House wires are clamped in this terminal, which passes 10 A to a contact strip. Distances run back from the strip's rear face. The strip is 0.91 mm thick with a 2.6 mm hole, and the terminal must be riveted to it; a second version holds 1.90 mm of sheet in the same way. It is pressed into a plastic pocket 7.4 mm deep, 7.52 mm across over its last 2.5 mm. Two 2.5 mm² wires, each 2.0 mm across, enter from the back through an opening centred 0.8 mm off the axis, away from the screw. An M3 × 6 set screw comes from the side at 5 mm. At 0.5 N·m it pushes with about 1,000 N. Twelve of the first version and one of the second go in a switch: 1.2 million and 100,000 a year.

Well over a million a year makes cold heading the natural route: a 7.6 mm barrel and a 2.5 mm spigot from brass wire, then drilled and tapped. One blank serves both versions, because the spigot is long enough to form a 3.7 mm head over either thickness.

Two wires need 4.0 mm, so the hole is 4.3 mm. It lies 0.8 mm off centre, which leaves 2.45 mm of wall for the screw, nearly five threads. On centre there would be 1.65 mm, or three. The price is a wall of 0.85 mm on the far side, which takes the screw's thrust. The barrel therefore stays as hard as headed, and only the spigot is annealed for riveting.

The hole is 5.5 mm deep and runs 1.6 mm past the screw, so the wire ends are held fully. The drill's point leaves 0.6 mm under the spigot.

The part in CadQuery (millimetres):

```python
"""Terminal."""

from math import radians, tan
import cadquery as cq

DRAFT = 0.75
STRIP_T = 0.91  # brass strip
TERMINAL_D, TERMINAL_L, TERMINAL_R = 7.6, 7.4, 0.2
SPIGOT_D = 2.5
SPIGOT_L = 3.1
SPIGOT_HEAD = 3.7
WIRE_D, WIRE_OFF, WIRE_DEPTH = 4.3, 0.8, 5.5  # two stranded 2.5 mm2 conductors pass the screw by 1.6
GRUB_D = 3
GRUB_DOWN = 5


def slope(height, angle=DRAFT):
    return height * tan(radians(angle))


def head_height(grip):
    """Of a terminal's spigot, once it is riveted over so much metal."""
    return (SPIGOT_L - grip) * (SPIGOT_D / SPIGOT_HEAD) ** 2


grip = STRIP_T

wire_hole = (
    cq.Workplane("XZ", origin=(-WIRE_OFF, 0, -TERMINAL_L))
    .polyline([
        (0, 0),
        (WIRE_D / 2, 0),
        (WIRE_D / 2, WIRE_DEPTH),
        (0, WIRE_DEPTH + slope(WIRE_D / 2, 31)),  # drill point
    ])
    .close()
    .revolve(360, (0, 0), (0, 1))
)
grub_hole = (
    cq.Workplane("YZ", origin=(-WIRE_OFF, 0, -GRUB_DOWN))
    .circle(GRUB_D / 2)
    .extrude(TERMINAL_D)
)

terminal = (
    cq.Workplane("XY")
    .circle(TERMINAL_D / 2)
    .extrude(-TERMINAL_L)
    .edges("%CIRCLE")
    .fillet(TERMINAL_R)
    .union(cq.Workplane("XY").circle(SPIGOT_D / 2).extrude(grip))
)
if grip < SPIGOT_L:
    terminal = terminal.union(
        cq.Workplane("XY", origin=(0, 0, grip)).circle(SPIGOT_HEAD / 2).extrude(head_height(grip))
    )
terminal = terminal.cut(wire_hole).cut(grub_hole)

result = terminal
```
